- **Where it goes:** a pocket in the metal face of a wafer gripper, 5 mm across and 4 mm deep, with a flat floor. A 1.7 mm hole runs from the floor's centre to the back.
- **What it does:** stops the wafer 0.4 mm above the metal face, without marking it.
- **Load:** up to 55 N straight down, if one spacer takes the whole press of the wafer.
- **Holding:** it stays in by itself when the gripper works face down, and needs no glue.
- **Replacement:** a 1.5 mm pin through the hole pushes it out.
- **Surroundings:** clean dry air, 0 to 60 °C, isopropanol wipes.
- **Number:** three per gripper, 4,500 a year.

A small plastic peg does this job. It is moulded in acetal, which is kind to the wafer and stands isopropanol.

Its height is 4.4 mm: 4 mm of pocket plus the 0.4 mm stand-off, measured from the floor it is pressed against. The tip has a 0.5 mm radius, so no sharp edge meets the wafer.

The peg is 4.9 mm across, a loose fit in the pocket. Three crush ribs reach 0.1 mm a side beyond the pocket wall and do the gripping. They and the foot taper over the lowest 0.8 mm to guide it in.

A solid peg would be thick for its size and could sink as it cools. The foot is therefore hollow, 2.2 mm wide and 2.8 mm deep, which leaves walls of about 1.35 mm and a 1.6 mm roof. The 1.5 mm pin enters this hollow and pushes on the roof. At the foot, 55 N on 11.4 mm² is 4.8 MPa, little for acetal.

The part in OpenSCAD (millimetres):

```openscad
// Knob spacer.

$fn = 96;

KNOB_D = 5;
POCKET_DEPTH = 4;
STAND_OFF = 0.4;
SPACER_H = POCKET_DEPTH + STAND_OFF;
// play in the pocket between the ribs, and the lead-in
SPACER_PLAY = 0.1;
LEAD_W = 0.25;
LEAD_H = 0.8;
// crush ribs, RIB_GRIP a side over the pocket; each holds 15 N
RIB_R = 0.3;
RIB_GRIP = 0.1;
RIB_TOP = 2.4;
KNOB_RIBS = 3;
DRAFT = 2;
OUTER_DRAFT = 0.5;
KNOB_R = 0.5;
// in the knob's foot
HOLLOW_D = 2.2;
HOLLOW_DEPTH = 2.8;

// Round ribs with a tapered foot, by which a spacer grips its pocket.
module crush_ribs(pocket_d, count) {
    for (i = [0 : count - 1])
        rotate([0, 0, (i + 0.5) * 360 / count])
            translate([pocket_d / 2 + RIB_GRIP - RIB_R, 0, 0])
                rotate_extrude()
                    polygon([
                        [0, 0], [RIB_R - LEAD_W, 0], [RIB_R, LEAD_H],
                        [RIB_R, RIB_TOP], [0, RIB_TOP]
                    ]);
}

r = (KNOB_D - SPACER_PLAY) / 2;
hollow = HOLLOW_D / 2;
tip = r - (SPACER_H - LEAD_H) * tan(OUTER_DRAFT);
roof = hollow - HOLLOW_DEPTH * tan(DRAFT);

// centre of the top rounding, tangent to the drafted wall and the top
round_x = tip + KNOB_R * tan(OUTER_DRAFT) - KNOB_R / cos(OUTER_DRAFT);
round_z = SPACER_H - KNOB_R;
round_steps = 24;

module knob() {
    rotate_extrude()
        polygon(concat(
            [[hollow, 0], [r - LEAD_W, 0], [r, LEAD_H]],
            [for (i = [0 : round_steps])
                let (a = OUTER_DRAFT + (90 - OUTER_DRAFT) * i / round_steps)
                [round_x + KNOB_R * cos(a), round_z + KNOB_R * sin(a)]],
            [[0, SPACER_H], [0, HOLLOW_DEPTH], [roof, HOLLOW_DEPTH]]
        ));
}

union() {
    knob();
    crush_ribs(KNOB_D, KNOB_RIBS);
}
```
